- One of two folding blades of a small drone rotor that turns anticlockwise, seen from above.
- Datum: pivot axis, x pointing outward, z = 0 midway up the gap that holds the root.
- Pivot: a fixed 3 mm post, 4.75 mm from the rotor axis.
- Gap for the root: 3.5 mm high, between the motor's top and a hub bar.
- On the rotor axis stands a 3.4 mm sleeve, which the root must clear.
- It swings freely and folds at least 90° either way.
- Room: the tip stays within 45 mm of the rotor axis; from 29 mm outward the drone's shoulder lies at z -6.25.
- Hover: 0.2 N of lift a blade at 13,000 rpm. Most: 0.55 N at 21,500 rpm.
- Knocks against grass and furniture.
- Yearly need: 120,000.

Spinning sets the load here, far more than lift. The blade weighs about 0.5 g with its centre 21 mm from the rotor axis, so at 21,500 rpm it pulls with some 55 N. The eye is 5.8 mm across and 3.2 mm high round a 3.2 mm hole; its two sides carry 55 / 8.2 = 7 MPa. It keeps 0.15 mm of play above and below.

The tip lies 37.4 mm from the pivot, which makes an 84 mm rotor. Chord peaks near 14.6 mm at a third to half of the length. The angle falls from 20° there to 11° near the tip, because the tip moves faster. Thickness goes from 1.8 mm at the root to 1 mm, and both edges end in a 0.5 mm land that fills in the mould and does not cut like a feather edge.

PA6 is tough enough for knocks on thin edges. The blade is injection moulded, with its gate on a flat behind the eye, where the stub clears the sleeve.

CAD program (CadQuery, mm):

```python
"""Blade CCW."""

import cadquery as cq

LEAD_IN = 0.3
EYE_D = 5.8
EYE_H = 3.2
GATE_FLAT = 0.3  # behind the eye: it keeps the gate's stub off the hub's sleeve
PIVOT_HOLE = 3.2
BLADE = [(1.2, 2.2, 0.3, -2.2, -0.5, 1.8), (4.5, 3.3, 1.1, -3.8, -0.7, 1.6), (8, 4.6, 1.9, -6.2, -1.3, 1.4), (13, 5.5, 2.2, -8.2, -2.9, 1.3),
         (18, 5.5, 1.8, -8.3, -3.1, 1.2), (24, 4.9, 1.1, -7.1, -2.7, 1.2), (30, 4.2, 0.4, -5.7, -2.2, 1.1), (34.5, 3.5, -0.2, -4.5, -1.8, 1.1),
         (36.5, 2.8, -0.4, -3.7, -1.6, 1.1), (37.4, 1.5, -0.7, -2.4, -1.4, 1)]
BLADE_CAMBER = 0.04
BLADE_EDGE = 0.5  # a land in place of a feather edge


def lead_in(d, z, wide=LEAD_IN):
    """A chamfer at the mouth of a round hole that runs up from z."""
    return cq.Workplane("XY", origin=(0, 0, z)).circle(d / 2 + wide).extrude(wide + 0.1, taper=45)


def blade_crest(lead, trail):
    """The control point of the camber line."""
    return lead + (trail - lead) * 0.35 + cq.Vector(0, 0, 2 * BLADE_CAMBER * (lead.y - trail.y))


def blade_section(x, y0, z0, y1, z1, thick):
    lead, trail = cq.Vector(x, y0, z0), cq.Vector(x, y1, z1)
    edge, half = cq.Vector(0, 0, BLADE_EDGE / 2), cq.Vector(0, 0, thick - BLADE_EDGE / 2)
    crest = blade_crest(lead, trail)
    return cq.Wire.assembleEdges([
        cq.Edge.makeBezier([lead + edge, crest + half, trail + edge]),
        cq.Edge.makeLine(trail + edge, trail - edge),
        cq.Edge.makeBezier([trail - edge, crest - half, lead - edge]),
        cq.Edge.makeLine(lead - edge, lead + edge),
    ])


def make_blade_ccw():
    blade = cq.Workplane(obj=cq.Solid.makeLoft([blade_section(*row) for row in BLADE]))
    eye = (
        cq.Workplane("XY", origin=(0, 0, -EYE_H / 2))
        .circle(EYE_D / 2)
        .extrude(EYE_H)
        .intersect(
            cq.Workplane("XY", origin=(GATE_FLAT - EYE_D / 2, 0, 0))
            .box(EYE_D + 1, EYE_D + 1, EYE_H + 1, centered=(False, True, True))
        )
    )
    bore = cq.Workplane("XY", origin=(0, 0, -EYE_H / 2)).circle(PIVOT_HOLE / 2).extrude(EYE_H)
    return blade.union(eye).cut(bore).cut(lead_in(PIVOT_HOLE, -EYE_H / 2))


result = make_blade_ccw()
```
